- Fixed frame of a lever tube bender: carries the bending wheel, catches the tube's tail, holds one handle.
- Datum: wheel centre, mid-thickness; x right, y back, z up.
- Wheel: 20 mm thick, flat underside at z −21.5. An M8 × 20 cap screw at x 10 needs 12 mm in it; a 6 mm dowel stands 8 mm out at x −3.
- Tube: 12.7 mm, upright, axis at x −38.1, y 0, entering from the front. Its tail pushes toward −x with 50 N m about the datum. No nicks.
- Handle: 17 mm tube, socket 13.5 × 38 mm, its edge countersunk 0.8 mm, mouth at (42.5, −21.5, −30), pointing right and 8° forward; staked on top 6.5 and 20 mm from the mouth, 1.2 mm deep. Load 200 N, 263 mm out.
- Link: 20 mm wide bar at y 10 to 20, swinging about the datum; stops here 15° below −x, then travels at least 200° over the top.
- Damp, dropped 2 m; 8,000 a year.

The handle sets the material. 200 N × 263 mm on a 13.4 mm spigot is about 220 MPa, and near 400 MPa in its R1 root. I drop forge 42CrMo4 and temper it to 32 HRC, which yields at about 850 MPa. Finger, arm and neck share one flat parting at z −30, with 7° of draft.

The tube enters from the front, so the arm runs behind it, about 1 mm clear, and ends in a finger pointing forward. The tube bears 26 mm below the datum with 1.9 kN, on a mouth rounded to R3. Below that the milled cradle leans away by 2.5°.

The wheel sits between two shoulders 20.2 mm apart and 2 mm high. The screw's head is sunk 8.5 mm from below, which leaves the 12 mm of thread. The dowel's hole is 6.1 mm, so the wheel lifts on and off.

The spigot is turned 35 mm long, with two dimples for staking. The arm's top stops the link on opening, and the rear shoulder stops it at the far end.

The model, in CadQuery:

```python
"""Hook head. Its origin lies on the die parting, 30 mm below the wheel's centre."""

import cadquery as cq
from math import cos, radians, sin, tan

TUBE_D, BEND_R = 12.7, 38.1  # 1/2 inch OD refrigeration tube, radius at its centre line
GROOVE_R = TUBE_D / 2 + 0.1
WIDTH = 20  # the wheel's thickness
DRAFT, STOCK = 7, 1  # forgings: draft, and stock on cut faces
NECK_PAST = 10  # a neck's outline runs on past its shoulder, and is cut back
FLAT = 21.5  # the seat, below the centre
SCREW_X = 10
CLEAR_D, SINK_D, SINK_DEEP = 9, 15, 8.5
DOWEL_X = -3
DOWEL_HOLE, DOWEL_DEEP = 6.1, 8.5
DROP, BLOCK_H, BLOCK_EDGE, BLOCK_CORNER = 30, 16, 2.5, 4
BLOCK_X0, BLOCK_X1, BLOCK_FRONT = -11, 28, -17
BLOCK_BACK = 18
SHOULDER_W, SHOULDER_H, SEAT_W = 3, 2, WIDTH + 0.2
FINGER_X0, FINGER_X1, FINGER_TIP, FINGER_H = -53, -42, -8, 12
ARM_FRONT, ARM_RISE, ARM_EDGE, ARM_CORNER = 7.5, 2.5, 1.5, 2.6
RAKE = 2.5  # of the cradle in the finger, so that it holds the tube
FLARE_R, FLARE_Z, FLARE_THROAT = 3, 4, GROOVE_R - 0.05  # the cradle's mouth is rounded, so as not to nick the tube
HOOK_NECK_AT, LEAN = (42.5, -21.5), -8  # the handle leans forward, so that the other can cross it
NECK_W, NECK_BLEND, BEAD_D, BEAD_L = 17.5, 12, 19, 3.6
HANDLE_D = 17
SOCKET_D = 13.5
SPIGOT_D, SPIGOT_L, SPIGOT_LEAD, SPIGOT_ROOT = SOCKET_D - 0.1, 35, 1.5, 1
DENTS, DENT_DEEP, DENT_D = (6.5, 20), 1.2, 7.5
HOOK_NECK = cq.Location((*HOOK_NECK_AT, 0), (0, 0, LEAN))


def along(neck, x, y=0):
    """A point given along and across a handle's axis."""
    return (neck * cq.Location((x, y, 0))).toTuple()[0][:2]


def rounded(points, radius):
    """An outline with all its corners rounded."""
    return cq.Sketch().polygon([*points, points[0]]).vertices().fillet(radius)


def drafted(outline, height, edge):
    """A forged slab: drafted both ways from the parting, its top and bottom edges rounded."""
    return (
        cq.Workplane("XY")
        .placeSketch(outline)
        .extrude(height / 2, taper=DRAFT)
        .faces(">Z")
        .edges()
        .fillet(edge)
        .mirror("XY", union=True)
    )


def turned(points):
    """A solid of revolution about the handle's axis, from its (x, radius) corners."""
    return cq.Workplane(cq.Plane(HOOK_NECK)).polyline(points).close().revolve(360, (0, 0, 0), (1, 0, 0))


def stub(collar):
    """The forged stock for a spigot, and the collar behind it."""
    r, end = SPIGOT_D / 2 + STOCK, SPIGOT_L + STOCK
    return turned([(collar[-1][0], 0), (end + 1, 0), (end + 0.4, r - 1.5), (end - 1, r), (3 * STOCK, r), *collar])


def round_spigot():
    """What the lathe takes off round a spigot."""
    r, far = SPIGOT_D / 2, SPIGOT_L + 5
    return (
        cq.Workplane(cq.Plane(HOOK_NECK))
        .moveTo(SPIGOT_ROOT, r)
        .lineTo(SPIGOT_L - SPIGOT_LEAD, r)
        .lineTo(SPIGOT_L, r - 0.5)
        .lineTo(SPIGOT_L, 0)
        .lineTo(far, 0)
        .lineTo(far, BEAD_D)
        .lineTo(0, BEAD_D)
        .lineTo(0, r + SPIGOT_ROOT)
        .tangentArcPoint((SPIGOT_ROOT, r), relative=False)
        .close()
        .revolve(360, (0, 0, 0), (1, 0, 0))
    )


def drilled(d, depth, origin):
    """A blind hole down from origin, with the point of a 140 degree drill."""
    return (
        cq.Workplane("XZ", origin=origin)
        .polyline([(0, 0), (0, -depth - d / 2 * tan(radians(20))), (d / 2, -depth), (d / 2, 0)])
        .close()
        .revolve(360, (0, 0, 0), (0, 1, 0))
    )


def dent(x, d):
    """The 140 degree cone that a staking punch or a drill's point leaves on top of a round of diameter d."""
    cone = cq.Solid.makeCone(0, DENT_D / 2, DENT_D / 2 * tan(radians(20)), cq.Vector(x, 0, d / 2 - DENT_DEEP))
    return cq.Workplane(obj=cone.moved(HOOK_NECK))


def hook_arm():
    """Arm and finger; the arm's top rises toward the block."""
    root = BLOCK_X0 + 6
    plan = rounded(
        [(FINGER_X0, FINGER_TIP), (FINGER_X1, FINGER_TIP), (FINGER_X1, ARM_FRONT), (root, ARM_FRONT),
         (root, BLOCK_BACK - 0.5), (FINGER_X0, BLOCK_BACK - 0.5)],
        ARM_CORNER,
    )
    x0, x1 = FINGER_X0 - 5, root + 5
    top0, top1 = [FINGER_H / 2 + (x - FINGER_X0) * tan(radians(ARM_RISE)) for x in (x0, x1)]
    side = (
        cq.Workplane("XZ")
        .polyline([(x0, -FINGER_H / 2), (x1, -FINGER_H / 2), (x1, top1), (x0, top0)])
        .close()
        .extrude(50, both=True)
    )
    return (
        cq.Workplane("XY")
        .placeSketch(plan)
        .extrude(FINGER_H * 0.75, both=True, taper=DRAFT)
        .intersect(side)
        .faces("<Z or >Z")
        .edges()
        .fillet(ARM_EDGE)
    )


def hook_forging():
    r, seat = HANDLE_D / 2, DROP - FLAT
    front, back = [along(HOOK_NECK, -NECK_BLEND, side * NECK_W / 2) for side in (-1, 1)]
    ends = [along(HOOK_NECK, NECK_PAST, side * NECK_W / 2) for side in (-1, 1)]
    throat = (BLOCK_X1, back[1] - (BLOCK_X1 - back[0]) * tan(radians(-LEAN)))
    plan = rounded(
        [(BLOCK_X0, BLOCK_FRONT), front, *ends, throat, (BLOCK_X1, BLOCK_BACK), (BLOCK_X0, BLOCK_BACK)],
        BLOCK_CORNER,
    )
    ledge = (
        cq.Sketch()
        .rect(BLOCK_X1 - BLOCK_X0 - 3, SEAT_W + 2 * SHOULDER_W + 1)
        .vertices()
        .fillet(2.5)
    )
    bead = (
        cq.Workplane(cq.Plane(HOOK_NECK))
        .moveTo(0.3 - BEAD_L / 2, (BEAD_D - BEAD_L) / 2)
        .circle(BEAD_L / 2)
        .revolve(360, (0, 0, 0), (1, 0, 0))
    )
    return (
        drafted(plan, BLOCK_H, BLOCK_EDGE)
        # the square neck runs out into a round one, and a bead
        .cut(turned([(-NECK_BLEND, r + 3), (-BEAD_L - 1, r - 0.2), (NECK_PAST + 5, 2), (NECK_PAST + 5, r + 3)]))
        .union(stub([(STOCK, r), (-BEAD_L - 1, r - 0.7)]))
        .union(bead)
        .union(hook_arm())
        .union(
            cq.Workplane("XY", origin=((BLOCK_X0 + BLOCK_X1) / 2, 0, BLOCK_H / 2 - 1))
            .placeSketch(ledge)
            .extrude(seat + SHOULDER_H - BLOCK_H / 2 + 1, taper=DRAFT)
        )
        .faces(">Z")
        .edges()
        .fillet(1)
    )


def cradle():
    """The axis of the tube's cradle in the finger; the tube lies on it where the mouth's radius ends."""
    return cq.Location((GROOVE_R - BEND_R - TUBE_D / 2, 0, FLARE_Z), (0, RAKE, 0))


head = hook_forging().cut(round_spigot())
for x in DENTS:
    head = head.cut(dent(x, SPIGOT_D))

# the wheel's seat
head = head.cut(
    cq.Workplane("XY", origin=((BLOCK_X0 + BLOCK_X1) / 2, 0, DROP - FLAT))
    .box(BLOCK_X1 - BLOCK_X0, SEAT_W, 2 * SHOULDER_H, centered=(True, True, False))
)

flare = (
    cq.Workplane("XZ", origin=cradle().toTuple()[0])
    .moveTo(0, 0)
    .lineTo(FLARE_THROAT, 0)
    .threePointArc(
        (FLARE_THROAT + FLARE_R * (1 - cos(radians(45))), FLARE_R * sin(radians(45))),
        (FLARE_THROAT + FLARE_R, FLARE_R),
    )
    .lineTo(FLARE_THROAT + FLARE_R, FINGER_H)
    .lineTo(0, FINGER_H)
    .close()
    .revolve(360, (0, 0, 0), (0, 1, 0))
)
head = head.cut(cq.Workplane(cq.Plane(cradle())).cylinder(3 * FINGER_H, GROOVE_R)).cut(flare)

head = (
    head.faces("<Z")
    .workplane(origin=(SCREW_X, 0, 0))
    .cboreHole(CLEAR_D, SINK_D, SINK_DEEP)
    .cut(drilled(DOWEL_HOLE, DOWEL_DEEP, (DOWEL_X, 0, DROP - FLAT)))
)

result = head
```
